Museum staff open the service hatch in a robot's back again and again, and its screws need lasting threads behind a 3 mm plastic shell. The hatch is 2 mm thick and lies on the outside of the shell. On each side of the opening it has two M4 screws, 12 mm long and 210 mm apart, in a line 9 mm outside the opening's edge. The part sits inside the shell, behind those screws, and must not show in the opening, which is 230 mm high. It has to stay in place with the hatch off. Ten are needed a year, for indoor use.

Threads cut in 3 mm of plastic would soon strip, and loose nuts would fall into the robot. One aluminium strip behind each side of the opening holds both threads and keeps their spacing.

It is 6 mm thick, which gives M4 more than eight turns; a 12 mm screw through hatch and shell reaches right through it. At 14 mm wide it stops 2 mm short of the opening's edge. It is 226 mm long, 8 mm past each screw.

The strip is bonded to the shell. Tightening a screw pulls it against the plastic, so the adhesive only has to hold it while the hatch is off and stop it turning. It is laser-cut with 3 mm corners, then drilled and tapped in a jig.

The model, in build123d:

```python
"""Hatch batten."""

from build123d import *

X = Vector(1, 0, 0)
Y = Vector(0, 1, 0)
PITCH = {2: 0.4, 2.5: 0.45, 3: 0.5, 4: 0.7, 5: 0.8, 6: 1, 8: 1.25, 10: 1.5, 12: 1.5}  # M12 is the fine thread of a cable gland
HATCH_SCREWS = (117, 105)
BATTEN = (14, 6)


def facing(point, way, across=None):
    """A place whose z runs along way."""
    way = Vector(way)
    return Plane(point, x_dir=across or (Y if abs(way.X) > 0.99 else X - way * way.X), z_dir=way).location


def front(y):
    """A sketch plane across the robot at y: x to the right, z up, facing the viewer."""
    return Plane.XZ.offset(-y)


def rod(d, start, way, length):
    return Solid.make_cylinder(d / 2, length, Plane(facing(start, way)))


def drill(points, way, d, depth):
    add([rod(d, p, way, depth) for p in points], mode=Mode.SUBTRACT)


def tap(points, way, size, depth, blind=False):
    """Tapped holes; a blind one is drilled three pitches deeper."""
    drill(points, way, size, depth)
    if blind:
        drill(points, way, size - PITCH[size], depth + 3 * PITCH[size])


with BuildPart() as batten:
    with BuildSketch(front(0)):
        RectangleRounded(BATTEN[0], 2 * HATCH_SCREWS[1] + 16, 3)
    extrude(amount=BATTEN[1])
    tap([(0, 0, s * HATCH_SCREWS[1]) for s in (-1, 1)], -Y, 4, BATTEN[1])

result = batten.part
```
